A drone's front left arm is a channel, open below, with wires inside. We need the piece that closes it and holds the light under the motor. Measure from the hinge axis: x along the arm, y left, z up from the hinge seat.

The arm's lower edge is at z = -1.9. Its bar is 13 wide about y = -8.5, 10.8 between the walls. It starts at a slanted step from (27.5, -2) to (16, -15) and ends in a pod of radius 10.4 about (90, -8.5). Inboard of the step the hollow lies between y = -4.1 and -12.9. Close it too, from 11.5 outside the hinge axis, with nothing below z = 0, because the arm slides over the body there.

Screw bosses end at z = -0.8, at (37, -8.5) and (77, -8.5), for 1.4 mm screws with heads 2.7 x 1.15. The light board, 12 x 9, lies at z = 0 under the motor and shines through a 7.8 x 4.8 lens. Folded, other blades pass at z = -4.8. Handling loads only; dry use; 100,000 a year.

The cover carries little, so it is a plain ABS moulding, 1.2 mm thick, from a tool that opens straight up and down. Its underside lies at z = -3.1, which leaves 1.7 mm over the folded blades.

Two lips stand 1.2 mm into the channel with 0.15 mm of play to each wall. They place the cover before the screws go in. At each screw a cup rises to meet the arm's boss. The head sinks to a seat at z = -1.8, with 1 mm of plastic above it, and ends just inside the underside.

At the slanted root the cover steps up. A riser carries a plate 1.1 mm thick that fills the hollow from z = 0 upward, so nothing drags on the body when the arm folds.

Under the motor, two ledges hold the light board by its long edges at z = 0. Between them is the lens window, which widens outward by 3° for release.

The model, in build123d:

```python
"""Front left cover. s runs along the arm from the hinge axis, t to its right: the brief's y is -t, and the last step mirrors the piece to suit."""

import functools
import math
from collections import namedtuple
from build123d import *

WALL = 1.1
RIB = 1.2
DRAFT = 0.7
FIT = 0.15  # play a side between mouldings
SIDES = (1, -1)  # left, right
Screw = namedtuple("Screw", "d pilot clear head head_h boss")
SMALL = Screw(1.4, 1.1, 1.6, 2.7, 1.15, 3.2)  # thread-forming, for covers and boards
REAR_SEAM, FRONT_SEAM = 26.8, 51.8
ARM_FOLD = 116
Arm = namedtuple("Arm", "name pivot heading fold offset bottom top step tongue wire_angle screws brace")
FRONT = Arm("Front", (33, 20.5, FRONT_SEAM - 9.1), 64, ARM_FOLD, 8.5, -3.1, (10.7, 9.8), (27.5, 16), [(0, -1.5), (10, 2.6, 5), (31, 2.6), (31, 14.4), (13, 14.4, 2), (-3, 5)], 15, (37, 77), 13.4)
REAR = Arm("Rear", (-33.5, 22, REAR_SEAM - 9.1), 118, -ARM_FOLD, 4.5, -2.4, (12.4, 10.4), (22.5, 17), [(0, -1.4), (27, -1.4), (27, 7.8), (7, 7.8, 5), (-1, 5.4)], 0, (35,), 11.4)
ARMS = {arm.name: arm for arm in (FRONT, REAR)}
ARM_L = 90
ARM_W = 13
RAMP = (72, 79)
POD_R = 10.4
POD_FLARE = {"Front": 24, "Rear": 12}
POD_POINT = (50, 3.2)  # rear pods only: the angle where the flanks leave the circle, radius at the tip
COVER_T = 1.2
EYE_R = 6.5
NECK_WALL = 1.5
FOOT_SCREWS = [(11, 0), (-8.8, 6.2), (-8.8, -6.2)]
WINDOW = (8, 5)
LIGHT_BOARD = (12, 9, 0.8)
LIGHT_Z = 0


def tan(degrees):
    return math.tan(math.radians(degrees))


def polar(r, degrees, x=0.0, y=0.0):
    return x + r * math.cos(math.radians(degrees)), y + r * math.sin(math.radians(degrees))


def both(half):
    """A whole plan from its left half."""
    return [*half, *((x, -y, *r) for x, y, *r in half[::-1] if y)]


def oblong(x0, x1, y0, y1, r=0.0):
    return [(x0, y0, r), (x1, y0, r), (x1, y1, r), (x0, y1, r)]


def centred(length, width, r=0.0, x=0.0, y=0.0):
    return oblong(x - length / 2, x + length / 2, y - width / 2, y + width / 2, r)


def turned(corners, degrees, x=0.0, y=0.0):
    c, s = polar(1, degrees)
    return [(x + u * c - v * s, y + u * s + v * c, *r) for u, v, *r in corners]


def outline(corners, inset=0.0, z=0.0):
    """A closed wire at height z through rounded corners, set in by inset."""
    if sum(a[0] * b[1] - a[1] * b[0] for a, b in zip(corners, corners[1:] + corners[:1])) < 0:
        corners = corners[::-1]
    points, arcs, edges = [Vector(c[0], c[1], z) for c in corners], [], []
    for k, p in enumerate(points):
        a, b = (p - points[k - 1]).normalized(), (points[(k + 1) % len(points)] - p).normalized()
        turn = math.atan2(a.cross(b).Z, a.dot(b))
        inward = Vector(-a.Y - b.Y, a.X + b.X).normalized() / math.cos(turn / 2)
        p, hand = p + inward * inset, math.copysign(1, turn)
        r = max(corners[k][2] - hand * inset, 0.2) if corners[k][2:] and corners[k][2] else 0
        run = r * math.tan(abs(turn) / 2)
        arcs.append((p - a * run, p + inward * hand * r * (1 - math.cos(turn / 2)), p + b * run))
    for (start, middle, end), (following, _, _) in zip(arcs, arcs[1:] + arcs[:1]):
        if (end - start).length > 1e-6:
            edges.append(Edge.make_three_point_arc(start, middle, end))
        if (following - end).length > 1e-6:
            edges.append(Edge.make_line(end, following))
    return Wire(edges)


def prism(corners, z0, z1, draft=0.0, inset=0.0, at=Plane.XY, below=0.0):
    """The outline at z0, drawn to z1 and leaning in by draft on the way; it runs on for below behind z0."""
    z, lean = z0 - math.copysign(below, z1 - z0), tan(draft)
    first = at * outline(corners, inset - below * lean, z)
    if not draft:
        return Solid.extrude(Face(first), at.z_dir * (z1 - z))
    return Solid.make_loft([first, at * outline(corners, inset + abs(z1 - z0) * lean, z1)], True)


def block(x0, x1, y0, y1, z0, z1):
    return Solid.make_box(abs(x1 - x0), abs(y1 - y0), abs(z1 - z0), Plane((min(x0, x1), min(y0, y1), min(z0, z1))))


def peg(x, y, d, z0, z1, draft=0.0, at=Plane.XY):
    """A pin or boss of diameter d at z0, which narrows toward z1."""
    foot = Plane(at.from_local_coords((x, y, z0)), x_dir=at.x_dir, z_dir=at.z_dir * math.copysign(1, z1 - z0))
    h = abs(z1 - z0)
    return Solid.make_cone(d / 2, d / 2 - h * tan(draft), h, foot) if draft else Solid.make_cylinder(d / 2, h, foot)


def one(shape):
    """The solid that a boolean leaves."""
    return max(shape.solids(), key=lambda s: s.volume)


def hand(arm, side):
    """1 where the arm's t is its own y, -1 where it is mirrored."""
    return -side * int(math.copysign(1, arm.fold))


def tongue_sides(arm):
    """t of the tongue's inner and outer face."""
    return tuple(t for s, t, *_ in arm.tongue if s > 25)


def counterbore(x, y, screw, seat, through):
    """A screw's way in from below: the head's bore up to its seat, then the shank's."""
    return one(peg(x, y, screw.head + 0.3, seat, seat - 16, -DRAFT) + peg(x, y, screw.clear, seat - 1, through))


def pod_plan(arm, outside=True):
    """The pod, flaring out of the arm. It is round, but for the point on a rear pod's outside."""
    neck, flare, (leave, tip) = ARM_W / 2 - 0.4, POD_FLARE[arm.name], POD_POINT
    s = -(POD_R - neck * math.cos(math.radians(flare))) / math.sin(math.radians(flare))
    corner = lambda a, b, r: (*polar(POD_R / math.cos(math.radians(a - b) / 2), (a + b) / 2), r)
    leave, tip = (leave, tip) if outside and arm is REAR else ((90 + flare) / 3, POD_R)
    return turned(both([(s - 6, neck), (s, neck, 14), corner(90 + flare, leave, POD_R), corner(leave, -leave, tip)]), 0, ARM_L, arm.offset)


def bar_plan(arm, wide=0.0):
    """The arm between its slanted root step and the pod."""
    half, (inner, outer) = ARM_W / 2 + wide, arm.step
    slant = (inner - outer) / ARM_W * wide
    return [(inner + slant, arm.offset - half), (ARM_L - 7.5, arm.offset - half), (ARM_L - 7.5, arm.offset + half), (outer - slant, arm.offset + half, 0.7 * (not wide))]


def cover_screws(arm):
    """s and t of each cover screw, and the z at which cup and boss meet."""
    return [(s, arm.offset, arm.bottom + SMALL.head_h + 1.15) for s in arm.screws]


def foot_screws(arm):
    return [(ARM_L + s, arm.offset + t, arm.bottom + COVER_T) for s, t in FOOT_SCREWS] * (arm is REAR)


def window_plan(arm=None):
    return centred(*WINDOW, WINDOW[1] / 2 - 0.1, *((ARM_L, arm.offset) if arm else (0, 0)))


def cover_holes(arm):
    """What enters a cover from below."""
    z = arm.bottom
    return [prism(window_plan(arm), z + COVER_T, z - 1, -3, below=0.2),
            *(counterbore(s, t, SMALL, top - 1, top + 0.2) for s, t, top in cover_screws(arm)), *(peg(s, t, SMALL.clear, z - 1, top + 0.2) for s, t, top in foot_screws(arm))]


def tail_plan(arm, top):
    """The tongue's hollow, drawn down from top."""
    return prism(arm.tongue, top, -6, inset=NECK_WALL + FIT) - peg(0, 0, 2 * (EYE_R + 5), -7, 2)


def root_step(arm, shift, z0, z1):
    """What lies outboard of the bar's slanted root, shifted along the arm."""
    return prism(turned(bar_plan(arm, 2), 0, shift, 0), z0, z1, 1)


def cover_tail(arm):
    """The plate that closes the tongue from below, and the riser that carries it."""
    foot, (inner, outer) = arm.bottom + 0.5, tongue_sides(arm)
    root = lambda t: arm.step[0] + (arm.step[1] - arm.step[0]) * ((t - arm.offset) / ARM_W + 0.5)
    riser = root_step(arm, -0.1, 0, foot) & block(root(outer - NECK_WALL - FIT) + 0.7, 60, -20, 30, -7, 0)
    return one(tail_plan(arm, WALL) - root_step(arm, 2, 2, foot) - block(root(inner + NECK_WALL + FIT) + 1.1, 60, -20, 30, -7, 2) - (block(0, 60, -20, 30, -7, 0) - riser))


@functools.cache
def arm_cover(name):
    arm = ARMS[name]
    seam, lip = arm.bottom + COVER_T, ARM_W / 2 - WALL - FIT
    with BuildPart() as cover:
        add([prism(bar_plan(arm), seam, arm.bottom, 12), prism(pod_plan(arm), seam, arm.bottom, 12), cover_tail(arm)])
        # lips, screw cups and the light board's ledges
        add([block(arm.step[0] + 9, RAMP[0] + 2, arm.offset + side * lip, arm.offset + side * (lip - RIB), seam - 0.2, seam + 1.2) for side in SIDES])
        add([peg(s, t, SMALL.head + 2.2, z, seam - 0.2) for s, t, z in cover_screws(arm)])
        add([block(ARM_L - 4, ARM_L + 4, arm.offset + side * (LIGHT_BOARD[1] / 2 - WALL), arm.offset + side * (LIGHT_BOARD[1] / 2 + 0.2), seam - 0.2, LIGHT_Z) for side in SIDES])
        add(cover_holes(arm), mode=Mode.SUBTRACT)
    return cover.part


shape = arm_cover("Front")
arm = FRONT
side = 1

with BuildPart() as piece:
    add(shape)
    if hand(arm, side) < 0:
        mirror(about=Plane.XZ, mode=Mode.REPLACE)

result = piece.part
```
